A removable panel on the aircraft's left shoulder gives access to the drive of a retracting wheel. Thirty a year are needed.

Datum: body centreline and nose; x left, y aft, z up from the shell's seam.

- Opening in the upper shell: corners (107, 878), (242, 866), (242, 910), (180, 940) and (107, 946), with 6 mm radii.
- The shell is 1.5 mm thick. Its outer surface is curved and falls from about z = 37 at the middle of the inboard edge to 26 at the outboard edge; the panel must continue it.
- A ledge behind the opening begins 1.65 mm below the outer surface.
- Two M3 threaded inserts, square to the skin at (117, 934) and (231, 877), have their tops 3 mm below the surface. The ledge has 9 mm recesses above them.
- Countersunk M3 screws must not stand proud.
- Suction in flight: about 10 N. Painted, outdoors.

The panel has to match a doubly curved skin and needs thick spots at its screws. Printed PA12 gives both in one piece, with no forming tool for 30 panels a year. It is then filled and painted.

It is 1.5 mm thick like the shell, so it lies flush and rests close over the ledge. Its edge is set back 0.3 mm from the opening all round, to leave room for paint and for lifting it out.

A countersunk M3 head is about 1.9 mm deep, more than the panel's thickness. Under each screw there is therefore a boss, 8.4 mm across, that reaches 3 mm below the surface and fits the ledge's recess. It stands directly on the insert, so tightening squeezes solid nylon and does not bend the panel. The countersinks are square to the local skin and let the heads sit 0.2 mm below it.

Two screws at opposite corners share 10 N of suction, 5 N each.

CAD program (CadQuery, mm):

```python
"""Left rear panel."""

import math
import cadquery as cq

PLAY = 0.3
BODY_ROWS = [(0, -3, 1200, 105, 78, 2.0), (32, 5, 1190, 104, 77, 2.0), (62, 35, 1150, 96, 72, 1.9), (84, 95, 1108, 83, 64, 1.7),
             (106, 195, 1084, 66, 53, 1.5), (124, 315, 1073, 54, 44, 1.35), (138, 440, 1067, 48, 38, 1.25), (150, 555, 1063, 43, 34, 1.2),
             (172, 625, 1056, 38, 29, 1.15), (215, 682, 1045, 32, 22, 1.1), (262, 730, 1037, 28, 18, 1.05), (300, 765, 1033, 25, 16, 1),
             (335, 768, 1034, 25, 16, 1), (370, 771, 1035, 25, 16, 1)]  # control rows of the body's surface: x, leading edge, trailing edge, height, depth, crest shift
BODY_WALL = 1.5
REAR_PANEL = [(107, 878), (242, 866), (242, 910), (180, 940), (107, 946)]
REAR_PANEL_SCREWS = [(117, 934), (231, 877)]
BOSS_DEPTH = 3


class Skin:
    """A surface of aerofoils along x, above the chord plane; a runs from the leading edge (0) to the trailing edge (1)."""

    def __init__(self, row):
        self.row = row

    def outside(self, x, a):
        lead, trail, top, _, crest = self.row(x)[1:]
        s = a * a / (a * a + crest * (1 - a * a))
        thickness = 2.969 * math.sqrt(s) - 1.26 * s - 3.516 * s**2 + 2.843 * s**3 - 1.036 * s**4  # NACA four-digit form
        return x, lead + a * a * (trail - lead), top * thickness + 0.4 * s

    def normal(self, x, a):
        u, v = (cq.Vector(*self.outside(x + dx, a + da)) - cq.Vector(*self.outside(x - dx, a - da)) for dx, da in ((0.05, 0), (0, 0.001)))
        return u.cross(v).normalized()

    def point(self, x, a, depth=0):
        return cq.Vector(*self.outside(x, a)) - self.normal(x, a) * depth

    def place(self, x, y):
        lead, trail = self.row(x)[1:3]
        return math.sqrt(max(y - lead, 0) / (trail - lead))

    def seat(self, x, y):
        """A place on the skin, its Z pointing out."""
        a = self.place(x, y)
        return cq.Plane(self.point(x, a), normal=self.normal(x, a))

    def curve(self, x, places, depth, flat):
        points = [self.point(x, a, depth) for a in places]
        return cq.Edge.makeSpline([cq.Vector(x if flat else p.x, p.y, p.z) for p in points], parameters=list(range(len(points))))

    def layer(self, corners, outer, inner, margin=12):
        """The layer between two depths, a little larger than the corners."""
        x0, x1 = min(x for x, _ in corners) - margin, max(x for x, _ in corners) + margin
        places = [self.place(x + i * margin, y + j * margin) for x, y in corners for i in (-0.7, 0.7) for j in (-0.7, 0.7)]
        places = [min(places) + (max(places) - min(places)) * k / 9 for k in range(10)]
        wires, steps = [], 12
        for k in range(steps + 1):
            a, b = (self.curve(x0 + (x1 - x0) * k / steps, places, depth, k in (0, steps)) for depth in (outer, inner))
            wires.append(cq.Wire.assembleEdges([
                a,
                cq.Edge.makeLine(a.endPoint(), b.endPoint()),
                b,
                cq.Edge.makeLine(b.startPoint(), a.startPoint()),
            ]))
        return cq.Solid.makeLoft(wires)


def body_control(u):
    """The cubic B-spline of the body's rows."""
    k = min(int(u), len(BODY_ROWS) - 3)
    t = u - k
    rows = [BODY_ROWS[i] if i >= 0 else (-BODY_ROWS[1][0], *BODY_ROWS[1][1:]) for i in range(k - 1, k + 3)]
    weights = ((1 - t) ** 3, 3 * t**3 - 6 * t**2 + 4, -3 * t**3 + 3 * t**2 + 3 * t + 1, t**3)
    return [sum(w * r for w, r in zip(weights, column)) / 6 for column in zip(*rows)]


BODY_TABLE = [body_control(k / 400) for k in range(400 * len(BODY_ROWS) - 400)]


def body_row(x):
    k = next((i for i, row in enumerate(BODY_TABLE) if row[0] > abs(x)), len(BODY_TABLE) - 1)
    a, b = BODY_TABLE[k - 1], BODY_TABLE[k]
    return [p + (q - p) * (abs(x) - a[0]) / (b[0] - a[0]) for p, q in zip(a, b)]


BODY = Skin(body_row)


def countersink(z=0, head=6.8):
    return (
        cq.Workplane("XZ")
        .polyline([(0, z - 20), (1.7, z - 20), (1.7, z - 1.66), (head / 2, z + head / 2 - 3.36), (head / 2, z + 3), (0, z + 3)])
        .close()
        .revolve(360, (0, 0, 0), (0, 1, 0))
    )


def cover(skin, corners, screws, wall):
    """A flush cover with a boss under each countersunk screw."""
    outline = (
        cq.Workplane("XY")
        .polyline(corners)
        .close()
        .offset2D(-PLAY, "intersection")
        .extrude(100)
        .edges("|Z")
        .fillet(6 - PLAY)
    )
    part = cq.Workplane(obj=skin.layer(corners, 0, wall)).intersect(outline)
    for x, y in screws:
        seat = skin.seat(x, y)
        boss = cq.Workplane(seat).workplane(offset=-BOSS_DEPTH).circle(8.4 / 2).extrude(BOSS_DEPTH - wall / 2)
        part = part.union(boss).cut(cq.Workplane(obj=countersink(-0.2).val().moved(seat.location)))
    return part


result = cover(BODY, REAR_PANEL, REAR_PANEL_SCREWS, BODY_WALL)
```
